Design a servo motor's shaft, 6,000 a year. Zero is the flange face, positive rearwards; its pilot stands out to -3. The output end is 19 h6 and starts at -40, with a keyway 6 x 3.5 x 30 centred at -23 and an M6 end thread. A 25 mm seal sits from -3 to 4, a 6005 bearing (25 mm bore) from 9 to 21 and a 6202 (15 mm bore) from 140 to 151. The rotor's laminations, 24.1 mm in the bore with a 4 mm tab reaching radius 10.5, fill 30 to 95 between two pressed-on plates, 24 mm in the bore and 3.04 thick. A 20 mm brake hub, keyed 6 x 14, fills 99.5 to 115.5, and an 8 mm encoder hub 154.4 to 167.4. Loads are 20.5 N m, 600 N across at -23 and 250 N along, at up to 3,000 rpm.

Rotor, brake hub, rear bearing and encoder hub go on from the rear, so the diameters step down that way from a 30 mm collar: 24.04, 19.97, 15.005 and 7.98 mm. The collar places the front bearing on one side and the rotor on the other.

C45 is turned from bar, its keyways milled, and hardened by induction under the seal's lips. The seats are ground between centres in both ends, so they run true to each other. Reliefs 2 mm wide let the wheel reach the bearing shoulders. Circlip grooves hold the brake hub and the rear bearing.

The 19 mm end stops at a square shoulder at -4, which a coupling can be drawn against, clear of the seal. The highest stress that I check is at the keyway's inner end. Counting just the 15.5 mm of round steel under it, bending is 600 x 15 / 366 = 25 MPa and shear 20,500 / 731 = 28 MPa, well within C45.

CAD program (FreeCAD, mm):

```python
"""Shaft. Its origin lies level with the flange face."""

import math

import FreeCAD as App
import Part
from FreeCAD import Vector

CORE_DRAFT = 1.5  # degrees; lean's default, which no call here uses
LEAD_IN = 0.5
PILOT_L = 3
FRONT_BEARING = (25, 47, 12)  # 6005; its outer ring floats against a wave washer
FRONT_BEARING_Z = 9
CORE_Z = 30
SHAFT_D, SHAFT_OUT = 19, 40
KEY_W, KEY_DEPTH = 6, 3.5
KEYWAY_L, KEYWAY_Z = 30, -23
END_TAP_L, END_CENTRE_D = 16, 10.5
SHOULDER_Z = -PILOT_L - 1  # square; a hub is drawn against it, clear of the pilot and the seal
H6 = 0.01  # under size on the shaft's end
K5 = 0.005  # over size on the bearing seats
SLIP = 0.03  # off the shaft where a hub slides on
PRESS = 0.04  # on the shaft where a plate is pressed on
COLLAR_D = 30
ROTOR_SEAT_D = 24
TAB_W, TAB_FLOOR = 4, 10.3  # the keyway of the rotor's laminations
HUB_SEAT_D = 20
SHAFT_GROOVE_D = 19
SHAFT_GROOVE_W = 1.3
BEARING_GROOVE_D = 14.3
BEARING_GROOVE_W = 1.1
RELIEF_W, RELIEF_DEPTH = 2, 0.3  # for the grinding wheel
STUB_D, STUB_Z, SHAFT_END_Z = 8, 153.5, 167
STUB_PLAY, STUB_CENTRE_D = 0.02, 4
BALANCE_T = 3.04
WEB_Z = 140
HUB_Z, HUB_L = 99.5, 16
HUB_KEY_L = 14
REAR_BEARING = (15, 35, 11)  # 6202; it locates the shaft, between the brake and the encoder
REAR_BEARING_Z = WEB_Z
RETAINER_Z = REAR_BEARING_Z + REAR_BEARING[2]
OVER = App.Rotation(Vector(1, 0, 0), 180)


def lean(length, angle=CORE_DRAFT):
    """Depth of a cone whose radius is that length and whose side stands at that angle to its base."""
    return length * math.tan(math.radians(angle))


def section(points):
    """The half section of a round piece, from corners (r, z)."""
    corners = [Vector(r, 0, z) for r, z in points]
    return Part.Face(Part.makePolygon(corners + corners[:1]))


def turned(half):
    """The round piece with that half section."""
    return half.revolve(Vector(0, 0, 0), Vector(0, 0, 1), 360)


def ring(inner_d, outer_d, z0, z1):
    return section([(inner_d / 2, z0), (outer_d / 2, z0), (outer_d / 2, z1), (inner_d / 2, z1)])


def slot(floor, z, length, width):
    """A round-ended slot along the shaft, in the plane x = floor."""
    r = width / 2
    z0, z1 = z - length / 2 + r, z + length / 2 - r
    a, b = Vector(floor, r, z0), Vector(floor, r, z1)
    c, d = Vector(floor, -r, z1), Vector(floor, -r, z0)
    return Part.Face(Part.Wire([
        Part.LineSegment(a, b).toShape(),
        Part.Arc(b, Vector(floor, 0, z1 + r), c).toShape(),
        Part.LineSegment(c, d).toShape(),
        Part.Arc(d, Vector(floor, 0, z0 - r), a).toShape(),
    ]))


PITCH = {3: 0.5, 4: 0.7, 5: 0.8, 6: 1.0}


def drill_depth(d, tap_l):
    """Full depth of the core hole under a blind thread."""
    return tap_l + 2 * PITCH[d]


def tapped(d, tap_l):
    """A blind tapped hole, from z = 0 down."""
    core, depth = (d - PITCH[d]) / 2, drill_depth(d, tap_l)
    return turned(section([(0, 0), (d / 2, 0), (d / 2, -tap_l), (core, -tap_l), (core, -depth), (0, -depth - lean(core, 31))]))


COLLAR_Z, COLLAR_END_Z = FRONT_BEARING_Z + FRONT_BEARING[2], CORE_Z - BALANCE_T
HUB_CLIP_Z = HUB_Z + HUB_L
HUB_KEY_Z = HUB_Z + HUB_L / 2
END_R, FRONT_SEAT_R, REAR_SEAT_R = (SHAFT_D - H6) / 2, (FRONT_BEARING[0] + K5) / 2, (REAR_BEARING[0] + K5) / 2
ROTOR_SEAT_R, HUB_SEAT_R, STUB_R = (ROTOR_SEAT_D + PRESS) / 2, (HUB_SEAT_D - SLIP) / 2, (STUB_D - STUB_PLAY) / 2


def shaft_front(grind=0.0):
    """From the output end to the collar, with that much left to grind. The shoulder has a lead-in for the seal's lips."""
    return [(END_R + grind - 0.7, -SHAFT_OUT), (END_R + grind, 0.7 - SHAFT_OUT), (END_R + grind, SHOULDER_Z - grind), (FRONT_SEAT_R + grind - 0.4, SHOULDER_Z - grind),
            (FRONT_SEAT_R + grind, SHOULDER_Z + 0.7), (FRONT_SEAT_R + grind, COLLAR_Z), (COLLAR_D / 2 - 0.3, COLLAR_Z), (COLLAR_D / 2, COLLAR_Z + 0.3)]


def shaft_rear(grind=0.0):
    """From the encoder's stub to the collar."""
    return [(STUB_R - LEAD_IN, SHAFT_END_Z), (STUB_R + grind, SHAFT_END_Z - LEAD_IN - grind), (STUB_R + grind, STUB_Z), (REAR_SEAT_R - 0.3, STUB_Z), (REAR_SEAT_R + grind, STUB_Z - 0.3 - grind),
            (REAR_SEAT_R + grind, REAR_BEARING_Z), (HUB_SEAT_R - LEAD_IN, REAR_BEARING_Z), (HUB_SEAT_R, REAR_BEARING_Z - LEAD_IN), (HUB_SEAT_R, HUB_Z),
            (ROTOR_SEAT_R - 0.3, HUB_Z), (ROTOR_SEAT_R + grind, HUB_Z - 0.6 - 2 * grind), (ROTOR_SEAT_R + grind, COLLAR_END_Z), (COLLAR_D / 2, COLLAR_END_Z)]


FRONT_GROOVES = [(FRONT_BEARING[0] - 2 * RELIEF_DEPTH, COLLAR_Z - RELIEF_W, RELIEF_W)]
REAR_GROOVES = [(BEARING_GROOVE_D, RETAINER_Z, BEARING_GROOVE_W), (REAR_BEARING[0] - 2 * RELIEF_DEPTH, REAR_BEARING_Z, RELIEF_W), (SHAFT_GROOVE_D, HUB_CLIP_Z, SHAFT_GROOVE_W)]
KEYWAYS = [(SHAFT_D / 2 - KEY_DEPTH, KEYWAY_Z, KEYWAY_L, KEY_W), (TAB_FLOOR, (CORE_Z + HUB_Z) / 2, HUB_Z - CORE_Z + TAB_W + 1, TAB_W), (HUB_SEAT_D / 2 - KEY_DEPTH, HUB_KEY_Z, HUB_KEY_L, KEY_W)]

shaft = turned(section([(0, -SHAFT_OUT), *shaft_front(), *shaft_rear()[::-1], (0, SHAFT_END_Z)]))
for floor_d, z, width in FRONT_GROOVES + REAR_GROOVES:
    shaft = shaft.cut(turned(ring(floor_d, COLLAR_D, z, z + width)))
for floor, z, length, width in KEYWAYS:
    shaft = shaft.cut(slot(floor, z, length, width).extrude(Vector(KEY_W, 0, 0)))

end_tap = tapped(6, END_TAP_L)
end_tap.Placement = App.Placement(Vector(0, 0, -SHAFT_OUT), OVER)
shaft = shaft.cut(end_tap)
shaft = shaft.cut(Part.makeCone(END_CENTRE_D / 2, 0, lean(END_CENTRE_D / 2, 60), Vector(0, 0, -SHAFT_OUT), Vector(0, 0, 1)))
shaft = shaft.cut(Part.makeCone(STUB_CENTRE_D / 2, 0, lean(STUB_CENTRE_D / 2, 60), Vector(0, 0, SHAFT_END_Z), Vector(0, 0, -1)))

result = shaft.removeSplitter()
Part.show(result)
```
